- Knife carrier on a granulator's rotor, one of four along the shaft. It holds the inner half of the three right-hand knives. 40 a year.
- Datum: rotor axis. The carrier is centred 98.5 mm right of the rotor's middle, on a 130 mm shaft of S355.
- Three knives, 120° apart, 22 mm thick and 100 mm wide, with their edges at a radius of 210 mm. From the edge each runs inward at 40° to the radius, and is skewed by 2° along the shaft. It lies on the carrier's trailing side.
- Two M16 screws a knife, 64 mm behind the edge and 46 mm apart, each tightened to 87 kN.
- A setting screw in the knife's back ends 114 mm behind the edge and needs a stop there, 11 mm off the seat.
- Fixed knives leave a gap of only 0.35 mm.
- Peak cut 1,450 N·m / 0.21 m = 6.9 kN, of which 6.9 x cos 40° = 5.3 kN pulls the knife off its seat. 474 rpm.

With a gap of 0.35 mm, the seats matter more than the outline. I cut the star from 80 mm S355 plate, bore it to 130.1 mm and weld it to the shaft. Seats and shoulders are milled only then, so that weld distortion does not reach the knives. Milling also gives the seats their 2° of skew.

The cut pulls on the screws, so each gets an M16 thread 32 mm deep, two diameters. In 80 mm of thickness, two threads 46 mm apart would leave 9 mm of steel outside each, but the skew shifts them 1.5 mm to the right. At the seat, 7.5 mm remain outside the right thread and 10.5 mm outside the left.

With the skew, a seat begins 25 to 27 mm behind the edge. The star's tips therefore stay some 18 mm inside the cutting circle, and only the knives meet the fixed edges. At 114 mm the seat ends in a shoulder, on which the setting screw bears.

Between the arms the outline drops in towards the bore, which leaves room for scrap. At least 27 mm of steel remain there, with a 30 mm fillet.

The part in CadQuery (millimetres):

```python
"""Right inner star."""

import math
import cadquery as cq


def turned(point, angle, origin=(0, 0)):
    c, s = math.cos(math.radians(angle)), math.sin(math.radians(angle))
    return (origin[0] + point[0] * c - point[1] * s, origin[1] + point[0] * s + point[1] * c, *point[2:])


PITCH = {4: 0.7, 5: 0.8, 6: 1, 8: 1.25, 10: 1.5, 12: 1.75, 16: 2, 20: 2.5}
SIDES = (1, -1)  # right, left
CUT_R = 210
ROWS = 3
KNIFE_L = 396
KNIFE_T = 22
KNIFE_X = 198.5
KNIFE_LEAN = 50
KNIFE_SKEW = 2
KNIFE_BOLT_S = 64
KNIFE_BOLT_PAIR = 46
KNIFE_SHOULDER = 114
STAR_T, STAR_STEP = 80, 200
KNIFE_BOLTS = [a * STAR_STEP / 2 + b * KNIFE_BOLT_PAIR / 2 for a in SIDES for b in SIDES]
STAR_ARM, STAR_ROOT = [(28, 34), (28, -18), (142, -18, 10)], (92, 88, 30)  # from the knife's edge; radius, angle, fillet
STAR_X = {"inner": KNIFE_X - STAR_STEP / 2, "outer": KNIFE_X + STAR_STEP / 2}
SHAFT_D = 130
STAR_BORE = SHAFT_D + 0.1


def drill(points, diameter, depth):
    return cq.Workplane("XZ").pushPoints(points).circle(diameter / 2).extrude(-depth)


def tap(points, size, depth):
    """A blind thread; its core hole goes three pitches deeper."""
    return drill(points, size, depth).union(drill(points, size - PITCH[size], depth + 3 * PITCH[size]))


def turn(axis, angle):
    return cq.Location((0, 0, 0), axis, angle)


def knife_seat(row, hand):
    """In the rotor: x runs from the middle of the edge along the seat, y into the star plate."""
    return (
        turn((0, 0, 1), row * 360 / ROWS)
        * cq.Location((CUT_R, 0, hand * KNIFE_X))
        * turn((1, 0, 0), hand * KNIFE_SKEW)
        * turn((0, 0, 1), 90 + KNIFE_LEAN)
    )


def star_corners():
    arm = [*[turned(p, 90 + KNIFE_LEAN, (CUT_R, 0)) for p in STAR_ARM], turned((STAR_ROOT[0], 0, STAR_ROOT[2]), STAR_ROOT[1])]
    return [turned(p, row * 360 / ROWS) for row in range(ROWS) for p in arm]


hand = 1
place = "inner"

corners = star_corners()
star = cq.Workplane("XY").polyline([c[:2] for c in corners]).close().extrude(STAR_T / 2, both=True)
for corner in corners:
    if len(corner) > 2:
        nearest = cq.selectors.NearestToPointSelector((*corner[:2], 0))
        star = star.edges("|Z").edges(nearest).fillet(corner[2])
star = star.cut(cq.Workplane("XY").circle(STAR_BORE / 2).extrude(STAR_T, both=True))

bolts = [z for z in KNIFE_BOLTS if abs(hand * (KNIFE_X - STAR_X[place]) + z) < STAR_T / 2]
seat = (
    cq.Workplane("XY")
    .box(KNIFE_SHOULDER, 2 * KNIFE_T, KNIFE_L, centered=(False, False, True))
    .translate((0, -2 * KNIFE_T, 0))
    .union(tap([(KNIFE_BOLT_S, z) for z in bolts], 16, 32))
)
for row in range(ROWS):
    location = cq.Location((0, 0, -hand * STAR_X[place])) * knife_seat(row, hand)
    star = star.cut(cq.Workplane(obj=seat.val().moved(location)))

result = star
```
